This part joins a plastic limb cuff to the metal rail of an exoskeleton's right leg. Datum: the cuff's top edge on the rail's centre line; x forward, y up.

- Rail: a flat face with M5 threads at (±12, -10) and (±12, -50).
- Cuff shell: M4 inserts at (27, -11), (27, -57), (-21, -57) and (-21, -21).
- A 38 mm strap, 2 mm thick, is trapped between this part and the shell by two M4 screws at (-48, -31) and (-48, -51).
- The plastic must not lie under the rail bolts' preload.
- Worst load: 37 N m of knee torque through one cuff, 119 mm below the joint, so 310 N fore and aft. It acts 64 mm inward of the rail.
- One thigh cuff and the shank cuff use it: 120 a year.

The 310 N acts 64 mm off the rail and turns the cuff with 20 N m. The shell's screw columns are 48 mm apart, so each pulls with about 410 N. The front column stands 15 mm outside the rail bolts, which puts 6.2 N m into the plate at the bolt line. Between holes and slot 35 mm of width is left there. At 3 mm thick that gives 6,200 / 52.5 = 118 MPa, well within 6061-T6.

The plate is bolted straight to the rail through 5.5 mm holes, metal on metal. The shell's four screws are countersunk into the rail side, so their heads lie flush and the plate sits flat. A tail reaches back to the two strap screws.

Nothing needs bending, so it is laser cut, then drilled and countersunk in a jig. A 16 mm wide slot in the middle takes out weight.

The part in CadQuery (millimetres):

```python
"""Right cuff plate."""

from math import acos, atan2, cos, degrees, hypot, radians, sin
import cadquery as cq


def polar(radius, angle, centre=(0, 0)):
    return centre[0] + radius * cos(radians(angle)), centre[1] + radius * sin(radians(angle))


def pairs(*points):
    """Each point and its image across the centre line."""
    return [(side * x, y) for x, y in points for side in (1, -1)]


CLEAR = {4: 4.5, 5: 5.5}
SUNK = 2.24  # ISO 10642 head, in diameters
CUFF_PLATE_T = 3
STRAP_DROP = 41
CUFF_STUDS = [(48, 10 - STRAP_DROP), (48, -10 - STRAP_DROP)]  # from the cuff's top
CUFF_BOLTS = pairs((12, -10), (12, -50))
CUFF_SCREWS = [(-27, -11), (-27, -57), (21, -57), (21, -21)]


def tangent(a, b):
    """The direction, from their centres, in which a taut band leaves circle a and meets circle b."""
    return degrees(atan2(b[1] - a[1], b[0] - a[0]) - acos((a[2] - b[2]) / hypot(b[0] - a[0], b[1] - a[1])))


def outline(circles):
    """The wire of a taut band led anticlockwise round circles (x, y, radius)."""
    normals = [tangent(a, b) for a, b in zip(circles, circles[1:] + circles[:1])]
    band = cq.Workplane("XY")
    for k, (x, y, r) in enumerate(circles):
        start = normals[k - 1]
        sweep = (normals[k] - start) % 360
        first, middle, last = [polar(r, start + sweep * f, (x, y)) for f in (0, 0.5, 1)]
        band = band.lineTo(*first) if k else band.moveTo(*first)
        band = band.threePointArc(middle, last)
    return band.close()


ears = [(13, -10, 8), (-26, -10, 8)]
plate = (
    outline([(-27, -57, 7), (49, -57, 7), (49, -31, 7), *ears])
    .extrude(-CUFF_PLATE_T)
    .pushPoints([(-5, -30)])
    .slot2D(18 + 16, 16)
    .cutBlind(-CUFF_PLATE_T)
    .pushPoints(CUFF_BOLTS)
    .hole(CLEAR[5])
    .pushPoints(CUFF_STUDS)
    .hole(CLEAR[4])
    .pushPoints(CUFF_SCREWS)
    .cskHole(CLEAR[4], SUNK * 4, 90)
)

result = plate.mirror("YZ")
```
